Switchgear for a woodworking machine is carried by two plates in its cabinet. There is a left and a right plate, and one pattern should serve both.

Datum: centre of the plate; u across, v up.

- Threaded M6 bosses, 10 mm high, on the cabinet's wall at u = ±205, v = ±279.
- Rails 400 mm long, centred on u = -20, at v = 164, -24 and -214.
- Wiring ducts 400 mm long and 40 mm wide, centred on u = -20, at v = 250, 66 and -114.
- One upright duct of the same size, centred on u = 200, v = 66.
- Rails and ducts have screw holes 130 mm each side of their middles.
- Load: about 10 kg of devices. The rails must be earthed through the plate.
- Room: 500 × 630 mm.
- 300 a year.

Rails and ducts lie side by side: 400 mm of rail and 40 mm of upright duct make the plate 440 mm wide. Its height of 580 mm leaves 11 mm beyond the middles of the bosses at top and bottom.

I cut it by laser from 3 mm S235. That is stiff enough for 10 kg on four screws, and thick enough for four turns of an M4 thread. So the 14 holes for rails and ducts are tapped straight into the plate, and nobody has to reach behind it with a nut. The right-hand plate leaves some of them empty, which costs less than a second pattern.

Paint would insulate the rails, so the plate is zinc-plated and earths them through their screws. Four 6.6 mm holes take the M6 screws into the bosses.

The model, in CadQuery:

```python
"""Mounting plate."""

import cadquery as cq

STRIP = 3.04
CLEAR = {3: 3.4, 4: 4.5, 5: 5.5, 6: 6.6, 8: 9, 10: 11, 12: 13.5, 14: 15.5, 16: 17.5, 20: 22}  # ISO 273, medium
SIDES = (-1, 1)
BOARD_W = 440
BOARD_H = 580
BOARD_SCREWS = [(a * 205, b * 279) for a in SIDES for b in SIDES]
RAIL_L = 400
DUCT_W = 40
RAIL_U, RISER_U, RAIL_VS, DUCT_VS, RAIL_SCREWS = -DUCT_W / 2, RAIL_L / 2, (164, -24, -214), (250, 66, -114), (-130, 130)

result = (
    cq.Workplane("XY", origin=(0, 0, -STRIP))
    .rect(BOARD_W, BOARD_H)
    .extrude(STRIP)
    .edges("|Z")
    .fillet(5)
    .faces(">Z")
    .workplane(origin=(0, 0, 0))
    .pushPoints(BOARD_SCREWS)
    .hole(CLEAR[6])
    .faces(">Z")
    .workplane(origin=(0, 0, 0))
    .pushPoints([p for u in RAIL_SCREWS for p in ((RISER_U, DUCT_VS[1] + u), *[(RAIL_U + u, v) for v in RAIL_VS + DUCT_VS])])
    .hole(4)
)
```
